Design the mount that holds a small camera on the bumper bar of a ground robot, looking forward over the bar. Ten a year.

- Bar: 20 mm high, 10 mm deep, powder coated. An M4 thread opens in its front face, 12 mm above its underside, on the camera's centreline.
- Camera: 32 mm square, 30 mm long, plus a lens of 14 mm; 60 g in all. Two M3 threads, 6 mm deep, lie in its underside, 9 and 21 mm from its back.
- Its USB lead leaves at the back. The plug, 8 × 16 mm, is fixed to the lead and must pass through the mount.
- An M32 cable gland ends 40 mm behind the bar's rear face, its axis 36 mm to one side of the camera's centreline.
- If the mount stands ahead of the bar, it may meet a flat wall with 190 N.
- It is washed with the robot, and jolts reach 10 g.

The mount needs a saddle for the bar, a seat for the camera and screw access from below. A print makes that in one piece, and ten a year do not justify a mould. PETG stands the washing.

The saddle drops over the bar with 0.5 mm of play for the coating. One M4 screw through the 7 mm front apron holds it, with its head sunk flush. The apron stands ahead of the bar and may touch a wall, but the bar backs it and the load only squeezes it.

The camera sits 9 mm above the bar between 3 mm cheeks, open above and in front. Two deep counterbores from below leave 8 mm under the M3 heads, so a 12 mm screw enters the camera by 4 mm. A 10 × 18 mm window in the back wall passes the plug.

The rear block ends 36 mm behind the bar, about 4 mm short of the gland.

The part in CadQuery (millimetres):

```python
"""Camera holder.

x = 0 is the camera's centreline. y and z count from the ground amid the robot's wheels, with the front at -y:
the bar's front face is at y = -374, its underside at z = 110, and the robot's front wall (TUB_FRONT) at y = -299.
"""

import cadquery as cq

CLEAR = {3: 3.4, 4: 4.5, 5: 5.5, 6: 6.6, 8: 9}  # clearance holes, ISO 273
TUB_FRONT = -299
BAR_H = 20
BAR_T = 10
BAR_Z = 110
BAR_FRONT = -374
HOLDER_W = 42
HOLDER_WALL = 3
HOLDER_APRON = 7
HOLDER_FLOOR = 139
HOLDER_TOP = 176.5
HOLDER_SCREW_Z = 122
HOLDER_BACK = -328
HOLDER_PLAY = 0.5  # on the coated bar
HOLDER_WINDOW_W, HOLDER_WINDOW_H = 10, 18  # behind the camera; it passes the USB-A plug of its lead, 8 x 16
CAMERA_W = 32
CAMERA_SCREWS, CAMERA_GRIP = (9, 21), 8  # from its back
CAMERA_BACK, CAMERA_Z = HOLDER_BACK - HOLDER_WALL, HOLDER_FLOOR + CAMERA_W / 2

front = BAR_FRONT - HOLDER_APRON
bar_back = BAR_FRONT + BAR_T + HOLDER_PLAY

holder = (
    cq.Workplane("YZ")
    .polyline([
        (front, BAR_Z),
        (BAR_FRONT, BAR_Z),  # it straddles the bar
        (BAR_FRONT, BAR_Z + BAR_H),
        (bar_back, BAR_Z + BAR_H),
        (bar_back, BAR_Z),
        (HOLDER_BACK, BAR_Z),
        (HOLDER_BACK, HOLDER_TOP),
        (CAMERA_BACK, HOLDER_TOP),
        (front + HOLDER_WALL, HOLDER_FLOOR),
        (front, HOLDER_FLOOR),
    ])
    .close()
    .extrude(HOLDER_W / 2, both=True)
)

camera_space = cq.Workplane("XY").box(
    HOLDER_W - 2 * HOLDER_WALL, CAMERA_BACK - front, HOLDER_TOP, centered=(True, False, False)
).translate((0, front, HOLDER_FLOOR))
holder = holder.cut(camera_space)

holder = (
    holder.copyWorkplane(cq.Workplane("XZ", origin=(0, front, 0)))
    .pushPoints([(0, HOLDER_SCREW_Z)])
    .cboreHole(CLEAR[4], 8, 4.2, HOLDER_APRON)
)

window = (  # cable
    cq.Workplane("XZ", origin=(0, CAMERA_BACK, CAMERA_Z))
    .rect(HOLDER_WINDOW_W, HOLDER_WINDOW_H)
    .extrude(-HOLDER_WALL)
    .edges("|Y")
    .fillet(2)
)
holder = holder.cut(window)

underside = cq.Plane(origin=(0, CAMERA_BACK, BAR_Z), xDir=(1, 0, 0), normal=(0, 0, -1))
holder = (
    holder.copyWorkplane(cq.Workplane(underside))
    .pushPoints([(0, y) for y in CAMERA_SCREWS])
    .cboreHole(CLEAR[3], 6.5, HOLDER_FLOOR - BAR_Z - CAMERA_GRIP, HOLDER_FLOOR - BAR_Z)
)

result = holder
```
